A 200 W servo motor hangs on this part, which slides on a belt case to tighten the belt and is then clamped. From the motor's axis, the motor has a 50 mm spigot 3 mm high and four M5 screws on a 70 mm circle that enter 8.5 mm; the case's 5 mm floor has slots for M5 screws at ±26.5 across and ±12 up, with 3 mm of travel each way. A window in that floor, 38 mm wide, runs from 32 mm below the axis to 22 mm above, and an upright M4 draw screw rises 5 mm behind the floor's front face. The motor's pulley is 36 mm across its flanges. Between case and module base there is 12 mm, and a block overhead starts 43.5 mm above the axis. Belt pull is 130 N, motor torque 1.9 N·m; 1,000 a year.

Two sets of screws meet in this plate from opposite sides, so it needs thickness for thread. At 11.5 mm it fits the 12 mm space and gives the motor's screws their full 8.5 mm.

It is milled from 6061-T6. The 50 mm recess is 3.5 mm deep, so the 3 mm spigot does not bottom and the motor's flange seats flat. A 38 mm opening behind it passes the shaft and pulley.

The outline is 72 x 77.5 mm. At the top of its travel, the upper edge is still 1.75 mm below the block overhead.

A lug, 16 x 8 mm and 10 mm long, reaches through the case's window and is tapped M4 for the draw screw. Its centre is 24.5 mm below the axis, so it clears the window's lower edge by 0.5 mm when the plate is fully down.

The model, in OpenSCAD:

```openscad
// Motor plate.

$fn = 96;
eps = 0.01;

CASE_W = 72;
PLATE_T = 11.5;
PLATE_H = 77.5;
PLATE_BORE = 38;
LUG_L = 10;
LUG_W = 16;
LUG_H = 8;
LUG_Z = -24.5;
LUG_R = 1;
CLAMP_GRID = [53, 24];
MOTOR_CIRCLE = 70;
MOTOR_GRID = [MOTOR_CIRCLE / sqrt(2), MOTOR_CIRCLE / sqrt(2)];
PILOT_D = 50;
PILOT_L = 3;
LEAD_IN = 0.5;
PILOT_SEAT = PILOT_L + 0.5;  // servo 60 input, H7
TAP_D = 5;
DRAW_TAP_D = 4;

// An outline in y and z, extruded along x.
module prism(start, end) {
    translate([start, 0, 0])
        rotate([90, 0, 90])
            linear_extrude(end - start)
                children();
}

// A hole along x, from the motor's face of the plate at x = 0.
module drill(d, depth) {
    translate([-eps, 0, 0])
        rotate([0, 90, 0])
            cylinder(d = d, h = depth + eps);
}

module lead_in(d) {
    translate([-eps, 0, 0])
        rotate([0, 90, 0])
            cylinder(r1 = d / 2 + LEAD_IN + eps, r2 = d / 2 - LEAD_IN, h = 2 * LEAD_IN + eps);
}

module taps(grid) {
    for (y = [-1, 1], z = [-1, 1])
        translate([0, y * grid[0] / 2, z * grid[1] / 2])
            drill(TAP_D, PLATE_T + eps);
}

difference() {
    union() {
        prism(0, PLATE_T)
            square([CASE_W, PLATE_H], center = true);

        // the draw screw pulls here to tighten the belt
        prism(PLATE_T - eps, PLATE_T + LUG_L)
            translate([0, LUG_Z])
                offset(r = LUG_R) offset(delta = -LUG_R)
                    square([LUG_W, LUG_H], center = true);
    }

    drill(PILOT_D, PILOT_SEAT);
    lead_in(PILOT_D);
    drill(PLATE_BORE, PLATE_T + eps);
    taps(MOTOR_GRID);
    taps(CLAMP_GRID);

    translate([PLATE_T + LUG_L / 2, 0, LUG_Z])
        cylinder(d = DRAW_TAP_D, h = LUG_H + 2 * eps, center = true);
}
```
